We need 4,000 small gears a year, two for each hand-driven burette: one takes the handwheels' torque to a brass idler, the other moves the rack that drives the piston. Both sit on 5.95 mm shafts with a 2 mm cross hole, 9.5 mm from the gear's toothed end, and mesh at module 0.8 and 20°, the first with a 17-tooth idler at 13.6 mm between centres, the second with a round rack whose pitch line is 6.8 mm from the shaft's axis and whose teeth are only 4.7 mm wide there. One has 13.8 mm of length between a gear and a bush; beside the other, a bracket comes within 6.8 mm of the axis from 9.4 mm past the toothed end. The harder-worked one must pass 3.1 N m when a wheel is forced, in grease but with some acid fumes.

One design serves both places, so the rack sets its strength. There 3.1 N m at 6.8 mm is about 450 N on the teeth. With 17 teeth and 4.7 mm of contact the root stress is about 450 / (4.7 x 0.8 x 0.30) = 400 MPa. I choose 17-4PH stainless steel, which yields at some 700 MPa or more and bears the fumes.

The centres ask for 17 teeth, which is also about the fewest that a 20° hob cuts without weakening the roots. The teeth are 7 mm wide, to cover the rack with room for side play, and are thinned by 0.05 mm for backlash.

The hub brings the length to 12 mm and takes a spring pin across the shaft. At 11 mm across it is smaller than the teeth's root circle of 11.6 mm, so the hob runs out over it freely. It also passes the bracket, which teeth 15.2 mm across would hit if they ran the full length.

The part in build123d (millimetres):

```python
"""Pinion."""

from math import acos, cos, pi, radians, sin, tan
from build123d import *

UP = (Align.CENTER, Align.CENTER, Align.MIN)
MODULE = 0.8
PRESSURE_ANGLE = 20
BACKLASH = 0.05
PINION_TEETH = 17
TOOTH_W = 7
GEAR_L = 12
PINION_HUB_R = 5.5
GEAR_BORE = 6
PIN_D = 2
PIN_Z = (TOOTH_W + GEAR_L) / 2


def toothed(teeth):
    """The outline of a spur wheel."""
    pitch = MODULE * teeth / 2
    base, root, tip = pitch * cos(radians(PRESSURE_ANGLE)), pitch - 1.25 * MODULE, pitch + MODULE

    def flank(r, side, middle):
        angle, working = acos(min(base / r, 1)), radians(PRESSURE_ANGLE)
        a = middle + side * ((pi * MODULE / 2 - BACKLASH) / (2 * pitch) + tan(working) - working - tan(angle) + angle)
        return r * cos(a), r * sin(a)

    step = 2 * pi / teeth
    with BuildSketch() as outline:
        with BuildLine():
            for a in [i * step for i in range(teeth)]:
                for side in (-1, 1):
                    ThreePointArc(*[flank(r, side, a) for r in (root, pitch, tip)])
                Line(flank(tip, -1, a), flank(tip, 1, a))
                Line(flank(root, 1, a), flank(root, -1, a + step))
        make_face()
    return outline.face()


teeth = PINION_TEETH
hub_r = PINION_HUB_R

with BuildPart() as gear:
    extrude(toothed(teeth), TOOTH_W, dir=(0, 0, 1))
    Cylinder(hub_r, GEAR_L, align=UP)
    Hole(GEAR_BORE / 2)
    with Locations(Plane.YZ * Pos(0, PIN_Z)):
        Hole(PIN_D / 2)

result = gear.part
```
